A servo turns a steering fin through one pair of spur gears, and this is the small one on the servo. The servo's output is a hexagon, 9.98 mm across flats and 7.7 mm long, standing on a 16 mm shoulder, with an M4 thread in its end and a 12 mm washer under the screw. The driven gear is a sector that keeps 13 teeth of a 60-tooth wheel, with module 1.25 and a 20° pressure angle, 8 mm wide and level with the shoulder. Its axis is 48.75 mm away. The servo gives 2.1 N m rated and 6 N m at peak, both ways, in dry air with grease. Forty gears are made a year.

The centre distance leaves 2 × 48.75 / 1.25 − 60 = 18 teeth, just enough to hob without undercut.

At peak the teeth carry 6,000 / 11.25 = 533 N. Over 8 mm of face, with a Lewis factor of 0.31, that bends them at 533 / (8 × 1.25 × 0.31) = 172 MPa. 42CrMo4 bears this with a good margin under reversing load.

A broached 10 mm hexagon takes the torque without a key or pin. Its corners leave 3.9 mm of steel to the tooth roots. The gear is 8 mm long, 0.3 more than the hexagon, so screw and washer clamp it to the shoulder. The hexagon has only 0.02 mm of play; this keeps the steering tight, but each bore has to be gauged.

The teeth are thinned by 0.08 mm for backlash. Both faces are plain, so the hob runs right through.

CAD program (FreeCAD, mm):

```python
"""Leader gear, on the servo. The face that lies on the servo's shoulder is at Z = 63, not at 0."""

import math
import FreeCAD as App
import Part
from FreeCAD import Vector

MODULE = 1.25
LEADER_TEETH = 18
BACKLASH = 0.08
GEAR_FOOT = 63
GEAR_TOP = 71
SERVO_HEX = 10


def gear_outline(teeth, z):
    """Involute teeth of 20 degrees, the first on +X."""
    pitch, pressure = MODULE * teeth / 2, math.radians(20)
    base, root, tip = pitch * math.cos(pressure), pitch - 1.25 * MODULE, pitch + MODULE
    involute = lambda a: math.tan(a) - a
    spread = lambda r: (math.pi * MODULE / 2 - BACKLASH) / (2 * pitch) + involute(pressure) - involute(math.acos(min(base / r, 1)))
    at = lambda r, a: Vector(r * math.cos(a), r * math.sin(a), z)
    radii = [max(base, root) + (tip - max(base, root)) * k / 4 for k in range(5)]
    edges = []
    for k in range(teeth):
        a, step = 2 * math.pi * k / teeth, 2 * math.pi / teeth
        for side in (-1, 1):
            flank = Part.BSplineCurve()
            flank.interpolate([at(r, a + side * spread(r)) for r in radii])
            edges.append(flank.toShape())
            if base > root:
                edges.append(Part.LineSegment(at(root, a + side * spread(base)), at(base, a + side * spread(base))).toShape())
        edges.append(Part.Arc(at(tip, a - spread(tip)), at(tip, a), at(tip, a + spread(tip))).toShape())
        edges.append(Part.Arc(at(root, a + spread(root)), at(root, a + step / 2), at(root, a + step - spread(root))).toShape())
    return Part.Face(Part.Wire(Part.sortEdges(edges)[0]))


height = Vector(0, 0, GEAR_TOP - GEAR_FOOT)
gear = gear_outline(LEADER_TEETH, GEAR_FOOT).extrude(height)

corner = SERVO_HEX / 2 / math.cos(math.radians(30))
hexagon = Part.makePolygon([
    Vector(corner * math.cos(math.radians(60 * k)), corner * math.sin(math.radians(60 * k)), GEAR_FOOT)
    for k in (0, 1, 2, 3, 4, 5, 0)
])
gear = gear.cut(Part.Face(hexagon).extrude(height))

result = gear
Part.show(result)
```
